Three planetary stages run in line inside one fixed ring gear, which is also the gearbox's outer wall. Positions are from its motor end; the shoulders of its two neighbours are 88 mm apart.

- Motor end: a spigot 56.96 mm in diameter, 11.5 long, with four radial M4 threads at 5.5 mm.
- Output end: a spigot of the same diameter, 12 long, with four radial M5 threads at 81.5 mm. Both rows stand at 45° to the vertical.
- Planets, module 0.7, 20°: 24 teeth at radius 16.8, from 12.1 to 22.1 mm; 27 teeth at radius 15.75, from 26.9 to 36.9 and from 46.8 to 67.3 mm.
- Peak torque 88 Nm, passed to the output end; up to 931 N on a tooth of the last stage.
- Outside diameter 70 mm at most, with no heads standing out. Greased inside, splashed outside.
- 3,000 a year.

Both planet sizes call for the same ring: 2 x 16.8 / 0.7 + 24 = 72 teeth, and 2 x 15.75 / 0.7 + 27 = 72. One broach can therefore cut all three stages in a single pass.

The end seats are bored to 57 mm, wider than the tooth roots at 52.15, so the broach runs clear through them. I use 42CrMo4, quenched and tempered before cutting: strong enough for the teeth, yet still fit to broach, and with no distortion from hardening afterwards. Blackening, if kept oiled, gives the outside some protection.

At 63 mm outside there are 5.4 mm of steel behind the teeth and 3.0 at the seats. That takes the M5 countersinks, 2.3 deep, with the heads sunk 0.3 at the crown, which leaves their edges about flush with the curve. Without friction each M5 would carry 88 / 0.0285 / 4 = 770 N in shear.

The model, in CadQuery:

```python
"""Ring gear tube, built about Z. Its motor end lies at z = 3.5, so each z is 3.5 more than the brief's position."""

from math import acos, cos, degrees, pi, radians, sin, tan
import cadquery as cq

EDGE = 0.5
CLEAR = {2.5: 2.9, 3: 3.2, 4: 4.5, 5: 5.3}
GEARBOX_D = 63
X_TUBE = 3.5
TUBE_L = 88
X_FLANGE = X_TUBE + TUBE_L
X_REAR_ROW, X_FRONT_ROW, ROW_ANGLES = 9, 85, (45, 135, 225, 315)
SUNK_HEAD, HEAD_SINK = {4: 8, 5: 9.3}, 0.3
TUBE_SEAT = 57
ADAPTER_L = 15
MODULE = 0.7  # as the planets
PRESSURE_ANGLE, BACKLASH, RING_TEETH = 20, 0.05, 72
PLANET_W, CARRIER_T, CHEEK_T = (10, 10, 20.5), (4, 5, 8), 4
WASHER_T = 0.46
END_PLAY = 0.15
STAGE_L = [WASHER_T + w + t + 2 * END_PLAY for w, t in zip(PLANET_W[:2], CARRIER_T)]
X_WASHER = [ADAPTER_L + sum(STAGE_L[:k]) for k in range(3)]
X_CHEEK = X_WASHER[2] + WASHER_T + END_PLAY
X_PLANET = [x + WASHER_T + END_PLAY for x in X_WASHER[:2]] + [X_CHEEK + CHEEK_T + END_PLAY]
X_CARRIER = [x + w + END_PLAY for x, w in zip(X_PLANET, PLANET_W)]


def polar(r, angle):
    return r * cos(radians(angle)), r * sin(radians(angle))


def stepped(start, rows, edge=EDGE, bore=False):
    """The (r, z) line of a shaft or bore from rows of (diameter, where it ends); outer corners are chamfered."""
    way, points = (-1 if bore else 1), []
    for k, (d, end) in enumerate(rows):
        drops = [way * (d - rows[n][0]) / 2 if 0 <= n < len(rows) else 2 * edge for n in (k - 1, k + 1)]
        first, last = (max(0, min(edge, round(drop / 2, 1))) for drop in drops)
        points += [(d / 2 - way * first, start)] * (first > 0) + [(d / 2, start + first), (d / 2, end - last)]
        points += [(d / 2 - way * last, end)] * (last > 0)
        start = end
    return points


def radial(r, angle, z):
    """A workplane on a cylinder about Z, with its normal pointing outward."""
    return cq.Workplane(cq.Plane((*polar(r, angle), z), (0, 0, 1), (*polar(1, angle), 0)))


def ring_teeth(plane, addendum=1.25, dedendum=1, backlash=-BACKLASH):
    """The outline of the room inside the ring gear: an involute spur gear with a tooth on +X."""
    pitch = MODULE * RING_TEETH / 2
    base, root, tip = pitch * cos(radians(PRESSURE_ANGLE)), pitch - dedendum * MODULE, pitch + addendum * MODULE
    middle_r = (root + tip) / 2

    def involute(r):
        angle = acos(min(1, base / r))
        return tan(angle) - angle

    def flank(r, middle, side):
        return polar(r, middle + side * degrees((pi * MODULE / 2 - backlash) / (2 * pitch) + involute(pitch) - involute(r)))

    step = 360 / RING_TEETH
    outline = plane.moveTo(*flank(root, 0, -1))
    for k in range(RING_TEETH):
        a = k * step
        outline = (
            outline.threePointArc(flank(middle_r, a, -1), flank(tip, a, -1))
            .threePointArc(polar(tip, a), flank(tip, a, 1))
            .threePointArc(flank(middle_r, a, 1), flank(root, a, 1))
            .threePointArc(polar(root, a + step / 2), flank(root, a + step, -1))
        )
    return outline.close()


RING_SPAN = (ADAPTER_L + 0.2, X_CARRIER[2] + 1)
RING_BORE = MODULE * (RING_TEETH - 2)
OUTSIDE = stepped(X_TUBE, [(GEARBOX_D, X_FLANGE)], 0.2)
INSIDE = stepped(X_TUBE, [(TUBE_SEAT, RING_SPAN[0]), (RING_BORE - 0.3, RING_SPAN[1]), (TUBE_SEAT, X_FLANGE)], bore=True)
TUBE_ROWS = ((4, X_REAR_ROW), (5, X_FRONT_ROW))

tube = (
    cq.Workplane("XZ")
    .polyline(list(dict.fromkeys(OUTSIDE + INSIDE[::-1])))
    .close()
    .revolve(360, (0, 0, 0), (0, 1, 0))
)
tube = tube.cut(ring_teeth(cq.Workplane("XY", origin=(0, 0, X_TUBE))).extrude(TUBE_L))
for d, z in TUBE_ROWS:
    for angle in ROW_ANGLES:
        tube = (
            tube.copyWorkplane(radial(GEARBOX_D / 2, angle, z))
            .pushPoints([(0, 0)])
            .cskHole(CLEAR[d], SUNK_HEAD[d] + 2 * HEAD_SINK, 90, depth=5)
        )

result = tube
```
